This body of an AC servo motor holds the stator, joins two end bells and helps to shed 340 W without a fan. 1,500 a year.

Datum: front face and shaft axis; x right and y up seen from the rear, z rearward; mm.

- Stator: steel, diameter 138, z 9–159, keyway 4.1 × 2.25 underneath; 39 N m, 130 °C.
- Bells at z 0 and 230: spigots 139.91 and 130.91, 7 long. Front M8 screws (−41, 69), (69, 41), (41, −69), (−69, −41), dowel (−41, −69). Rear M6 (±63, ±36), dowel (−36, −61). Dowels 4.
- An 8 mm hex key passes at (±58.3, ±58.3).
- Connector plate: z 167–230, underside y 71, on 1 mm shims; M3 at x 42.4, z 208 ± 15.9 and x −40, z 208 ± 13.5. Wires enter at x ±26.5.
- M4 earth screw under the plate (x 31.5, z 179); M8 lifting eyes on top (x ±41.5, z 81).
- Nameplate 82 × 96 on +x side, with 2.5 × 6 drive rivets at y ±43, z 98 and 160.
- IP65.

Heat and a constant section point to an extrusion in 6063-T6. It brings nine grooves a side, 3 to 8 mm deep, and the corner channels for the hex key without machining, and 1,500 a year repay the die.

The bore only narrows toward the rear, from 140 to 137.9 to 131 mm, so one cut from the front makes all three seats and leaves a shoulder for the stator. The stator seat is 0.1 mm tight. Aluminium would outgrow it when hot, so the stator is bonded in at 160 °C. On cooling, the wall stretches by up to 0.22 mm, an average of at most 0.22 / 138 × 69,000 = 110 MPa. The tube wall there is about 7 mm.

Four holes through the underside take 4 mm pins for the stator's keyway. A flat milled at y 70 carries the connector plate's shims, with two round windows for the wires. The earth screw has its own pocket.

The part in CadQuery (millimetres):

```python
"""Housing."""

import math
import cadquery as cq

LEAD, EDGE = 1, 0.5
SHRINK = 0.1
PITCH = {3: 0.5, 4: 0.7, 6: 1, 8: 1.25}
TAP_DRILL = {3: 2.5, 4: 3.3, 6: 5, 8: 6.8}
DRILL_POINT = 140
SPIGOT_L = 7
DOWEL_L = 12
DOWEL_DEPTH = 6
DOWEL_TIGHT_D = 3.97
HOUSING_AT, HOUSING_L = 46, 230
BODY, SIDE, TUBE_D, CHANNEL_R = 158, 97.5, 152, 10
GROOVES, GROOVE_PITCH, GROOVE_W, FIN_R = 9, 7.9, 5.4, 0.6
GROOVE_DEEPEST, GROOVE_R = 8, 1
TOP = BODY / 2
GROOVE_XS = [(k - (GROOVES - 1) / 2) * GROOVE_PITCH for k in range(GROOVES)]
FRONT_SEAT_D, REAR_SEAT_D = 140, 131  # the bore only narrows toward the rear, so that one cut makes all three seats
TIE_X = 41
TIE_Y = 69
TIE_M = 8
TIE_DEPTH = 22
TIES = [(-TIE_X, TIE_Y), (TIE_Y, TIE_X), (TIE_X, -TIE_Y), (-TIE_Y, -TIE_X)]
FRONT_DOWEL = (-TIE_X, -TIE_Y)
STACK_AT, SHEETS, SHEET_T = 55, 300, 0.5
STATOR_D = 138
KEY_PINS = 4
KEY_PIN_PITCH = 46
STACK_L = SHEETS * SHEET_T
STACK_MIDDLE_AT, STACK_END_AT = STACK_AT + STACK_L / 2, STACK_AT + STACK_L
KEY_PINS_AT = [STACK_MIDDLE_AT + (k - (KEY_PINS - 1) / 2) * KEY_PIN_PITCH for k in range(KEY_PINS)]
EAR_X = 63
EAR_Y = 36
EAR_M = 6
EAR_DEPTH = 18
EARS = [(EAR_X, EAR_Y), (-EAR_X, EAR_Y), (-EAR_X, -EAR_Y), (EAR_X, -EAR_Y)]
REAR_DOWEL = (-36, -61)
PLATE_AT = 213
SOCKETS_AT = 254
SOCKET_X = 26.5
SOCKET_M = 3
PLATE_T = 8
SOCKET_DEPTH = 7
GASKET_GAP = 1
POWER = dict(x=SOCKET_X, holes=31.75, window=28)
FEEDBACK = dict(x=-SOCKET_X, holes=27, window=24)
SOCKETS = (POWER, FEEDBACK)
STEP_Y = TOP - PLATE_T - GASKET_GAP
STEP_AT = PLATE_AT - 0.2
EARTH_X = 31.5
EARTH_AT = 225
EARTH_Y = 65.2
EARTH_M = 4
EARTH_DEPTH = 9.5
EARTH_POCKET_W = 11
EYE_X = 41.5
EYE_AT = 127
EYE_M = 8
EYE_DEPTH = 16
LABEL_AT = 134
LABEL_L = 82
RIVET_ALONG = 62
RIVET_ACROSS = 86
RIVET_D, RIVET_L = 2.5, 6


def slope(angle):
    return math.tan(math.radians(angle))


def outline(*corners):
    """Points (diameter, z) of a turned outline; a corner's third number is its chamfer."""
    points = []
    for k, (d, z, *cut) in enumerate(corners):
        if not cut:
            points.append((d, z))
            continue
        for to_d, to_z, *_ in (corners[k - 1], corners[(k + 1) % len(corners)]):
            share = cut[0] / math.hypot((to_d - d) / 2, to_z - z)
            points.append((d + (to_d - d) * share, z + (to_z - z) * share))
    return points


def turned(points):
    """The solid turned about the Z axis from the half section through these points (diameter, z)."""
    return cq.Workplane("XZ").polyline([(d / 2, z) for d, z in points]).close().revolve(360, (0, 0, 0), (0, 1, 0))


def drill_depth(m, depth):
    """A tap drill runs two pitches past the thread."""
    return depth + 2 * PITCH[m]


def blind(d, depth, thread=None, point=DRILL_POINT):
    """The room of a drilled hole down from z = 0, with its point; thread is (diameter, depth)."""
    top = [(thread[0], 0), (thread[0], -thread[1]), (d, -thread[1])] if thread else [(d, 0)]
    return turned([(0, 0), *top, (d, -depth), (0, -depth - d / 2 / slope(point / 2))])


def tapped(m, depth):
    return blind(TAP_DRILL[m], drill_depth(m, depth), (m, depth))


def front(x, y):
    """A place on the front face: its z points out of the housing."""
    return cq.Plane(origin=(x, y, 0), xDir=(1, 0, 0), normal=(0, 0, -1))


def rear(x, y):
    """A place on the rear face: its z points out of the housing."""
    return cq.Plane(origin=(x, y, HOUSING_L), xDir=(1, 0, 0), normal=(0, 0, 1))


def upright(x, y, z):
    """A place on top of the motor: its z points up, its y to the rear, its x to the right as seen from the shaft."""
    return cq.Plane(origin=(x, y, z), xDir=(-1, 0, 0), normal=(0, 1, 0))


def underneath(x, y, z):
    """A place below the motor: its z points down."""
    return cq.Plane(origin=(x, y, z), xDir=(1, 0, 0), normal=(0, -1, 0))


def sideways(x, y, z):
    """A place on the nameplate's side: its z points outward, its x toward the shaft end."""
    return cq.Plane(origin=(x, y, z), xDir=(0, 0, -1), normal=(1, 0, 0))


RIVETS = [(y * RIVET_ACROSS / 2, LABEL_AT + (LABEL_L + z * RIVET_ALONG) / 2) for y, z in ((1, -1), (1, 1), (-1, 1), (-1, -1))]
OUTER_SCREWS = [(s["x"] + math.copysign(s["holes"] / 2, s["x"]), SOCKETS_AT + k * s["holes"] / 2) for s in SOCKETS for k in (-1, 1)]
STATOR_FROM, STATOR_TO = STACK_AT - HOUSING_AT, STACK_END_AT - HOUSING_AT
HOUSING_BORE = outline((TUBE_D, 0), (FRONT_SEAT_D, 0, LEAD), (FRONT_SEAT_D, SPIGOT_L + EDGE), (STATOR_D - SHRINK, STATOR_FROM), (STATOR_D - SHRINK, STATOR_TO),
                       (REAR_SEAT_D, STATOR_TO), (REAR_SEAT_D, HOUSING_L, LEAD), (TUBE_D, HOUSING_L))[1:-1]


def reach(v):
    return max(abs(v.X), abs(v.Y))


def housing_profile():
    """The outside of the extrusion: a tube with four finned sides, and a channel at each corner for the mounting bolts' key."""
    grooves = [
        cq.Location((0, 0, 0), (0, 0, 1), angle)
        * cq.Location((x, max(TOP - GROOVE_DEEPEST, math.sqrt(TUBE_D**2 / 4 - x**2)) + GROOVE_DEEPEST, 0))
        for angle in (0, 90, 180, 270)
        for x in GROOVE_XS
    ]
    return (
        cq.Sketch()
        .rect(BODY, SIDE)
        .rect(SIDE, BODY)
        .circle(TUBE_D / 2)
        .clean()
        .reset()
        .vertices()
        .filter(lambda v: math.hypot(v.X, v.Y) < TOP)
        .fillet(CHANNEL_R)
        .reset()
        .push(grooves)
        .rect(GROOVE_W, 2 * GROOVE_DEEPEST, mode="s")
        .reset()
        # the corners at the bottom of the grooves
        .vertices()
        .filter(lambda v: TOP - GROOVE_DEEPEST - 0.1 < reach(v) < TOP - 0.1)
        .fillet(GROOVE_R)
        .reset()
        # the corners of the fins
        .vertices()
        .filter(lambda v: reach(v) > TOP - 0.1)
        .fillet(FIN_R)
        .reset()
    )


dowel_hole = blind(DOWEL_TIGHT_D, DOWEL_DEPTH + 1)
holes = [
    (tapped(TIE_M, TIE_DEPTH), [front(x, y) for x, y in TIES]),
    (tapped(EAR_M, EAR_DEPTH), [rear(x, y) for x, y in EARS]),
    (dowel_hole, [front(*FRONT_DOWEL), rear(*REAR_DOWEL)]),
    (tapped(EYE_M, EYE_DEPTH), [upright(x, TOP, EYE_AT - HOUSING_AT) for x in (EYE_X, -EYE_X)]),
    (tapped(SOCKET_M, SOCKET_DEPTH), [upright(x, STEP_Y, z - HOUSING_AT) for x, z in OUTER_SCREWS]),
    (tapped(EARTH_M, EARTH_DEPTH), [upright(EARTH_X, EARTH_Y, EARTH_AT - HOUSING_AT)]),
    (blind(DOWEL_TIGHT_D, DOWEL_L), [underneath(0, -TOP, z - HOUSING_AT) for z in KEY_PINS_AT]),
    (blind(RIVET_D, RIVET_L + 1), [sideways(TOP, y, z - HOUSING_AT) for y, z in RIVETS]),
]

housing = cq.Workplane("XY").placeSketch(housing_profile()).extrude(HOUSING_L)
housing = housing.faces("<Z").edges().chamfer(EDGE)  # the seam at the front bell
housing = housing.cut(turned([(0, HOUSING_BORE[0][1]), *HOUSING_BORE, (0, HOUSING_BORE[-1][1])]))
housing = housing.cut(
    cq.Workplane("XY", origin=(0, STEP_Y, STEP_AT - HOUSING_AT)).box(BODY, BODY, HOUSING_L, centered=(True, False, False))
)
for socket in SOCKETS:
    housing = housing.cut(
        cq.Workplane(upright(socket["x"], STEP_Y, SOCKETS_AT - HOUSING_AT)).circle(socket["window"] / 2).extrude(-STEP_Y / 2)
    )
housing = housing.cut(
    cq.Workplane(upright(EARTH_X, EARTH_Y, (EARTH_AT + SOCKETS_AT) / 2 - HOUSING_AT))
    .slot2D(SOCKETS_AT - EARTH_AT + EARTH_POCKET_W, EARTH_POCKET_W, 90)
    .extrude(TOP - EARTH_Y)
)
for hole, places in holes:
    housing = housing.cut(cq.Compound.makeCompound([hole.val().moved(place.location) for place in places]))

result = housing
```
